Under a self-closing freezer door, two springs drive a plunger against a fixed cam on the hinge. Your part holds springs and plunger and swings with the door.

Take the hinge pin's axis as datum, with the door shut. A steel plate under the door closes your part from above; the hinge's top is 10 mm below that plate and must be cleared. Two 3.5 mm screws pass up through your part and the plate: one 89 mm left, the other 31 mm left and 14 mm forward. Their heads are 2.9 mm high.

The springs lie side by side, 8.6 mm apart, and are 6.5 mm across. They start 81 mm left of the axis and are 40 mm long. The plunger follows: 15.3 mm wide, 6.7 mm high, 33 mm long. At full swing it has moved back 9.9 mm, and the thrust has risen from 79 to 165 N. The cam then reaches 17.6 mm towards your part.

It works for years near a wet floor, in grease. 2,000 a year.

A tray, open at the top, is enough, because the plate above serves as its lid. Springs and plunger are laid in before it is screwed on, and the mould needs no slides.

The tray is 65 × 20 × 9 mm, which leaves 1 mm above the hinge. It ends 19 mm from the pin's axis, 1.4 mm clear of the cam at full swing. Its channel is 15.8 mm wide and 7 mm deep, so the plunger slides with 0.5 mm of side play and 22 mm of guidance when the door is shut.

A 1.4 mm rib keeps the springs apart and stops them from buckling into each other. It ends 1 mm short of the plunger's rearmost position.

The springs never relax, so I choose PA6 with 30% glass, which creeps little. They push on a 3 mm end wall, and one screw ear stands straight behind it to take the thrust. Both ears are 2.5 mm thick and at the top, so the screw heads stay above the tray's underside.

CAD program (build123d, mm):

```python
"""Closer housing, in the freezer's coordinates: x runs right, y back, z up.
The hinge pin's axis stands at PIVOT, and the plate's underside is at z = 46."""

from math import radians, tan
from build123d import *

DRAFT = 0.6
WALL = 2.5
PIVOT = Vector(281, -38)
CLOSER_STROKE = 9.9
CLOSER_X = (197, 262)
CLOSER_Z = (37, 46)
CLOSER_SCREWS = [(192, PIVOT.Y), (250, PIVOT.Y - 14)]
CLOSER_SPRING = dict(wire=1.1, outer=6.5, active_coils=21, free_length=49, fitted_length=40)
X, Y, Z = Vector(1, 0, 0), Vector(0, 1, 0), Vector(0, 0, 1)
CUT = Mode.SUBTRACT


def span(half, middle=0):
    return middle - half, middle + half


def facing(at, way):
    """A place whose z axis points the given way."""
    return Plane(at, x_dir=Y if abs(way.X) > 0.5 else X, z_dir=way).location


def block(x, y, z, along="z", r=0, taper=0, mode=Mode.ADD):
    """A rectangle, extruded from the first limit of one axis to the second."""
    k = "xyz".index(along)
    (start, end), u, v = ((x, y, z) * 2)[k:k + 3]
    n, a, b = ((X, Y, Z) * 2)[k:k + 3]
    plane = Plane(n * start + a * sum(u) / 2 + b * sum(v) / 2, x_dir=a, z_dir=n * (end - start))
    with BuildPart() as pad:
        with BuildSketch(plane):
            size = abs(u[1] - u[0]), abs(v[1] - v[0])
            RectangleRounded(*size, r) if r else Rectangle(*size)
        extrude(amount=abs(end - start))
        if taper:
            draft(pad.faces().filter_by(plane, reverse=True), plane, taper)
    add(pad.part, mode=mode)


def rods(places, way, d, length, taper=0, mode=Mode.ADD):
    seat = (Align.CENTER, Align.CENTER, Align.MIN)
    with Locations([facing(at, way) for at in places]):
        if taper:
            Cone(d / 2, d / 2 - length * tan(radians(taper)), length, align=seat, mode=mode)
        else:
            Cylinder(d / 2, length, align=seat, mode=mode)


def holes(places, way, d, length, taper=0):
    rods(places, way, d, length, taper, CUT)


def on_z(z, places):
    return [(x, y, z) for x, y, *_ in places]


SEAT_X = CLOSER_X[0] + 3
PLUNGER_X = SEAT_X + CLOSER_SPRING["fitted_length"]

low, top = CLOSER_Z
with BuildPart() as housing:
    block(CLOSER_X, span(10, PIVOT.Y), (top, low), r=1, taper=DRAFT)
    for x, y in CLOSER_SCREWS:
        block(span(5.8, x), span(5.8, y), (top, top - WALL), r=0.5, taper=DRAFT)
    block((SEAT_X, PIVOT.X), span(7.9, PIVOT.Y), (top, low + 2), taper=DRAFT, mode=CUT)
    block((SEAT_X - 1, PLUNGER_X - CLOSER_STROKE - 1), span(0.7, PIVOT.Y), (low + 2, top), taper=DRAFT)
    holes(on_z(top, CLOSER_SCREWS), -Z, 3.8, WALL)

result = housing.part
```
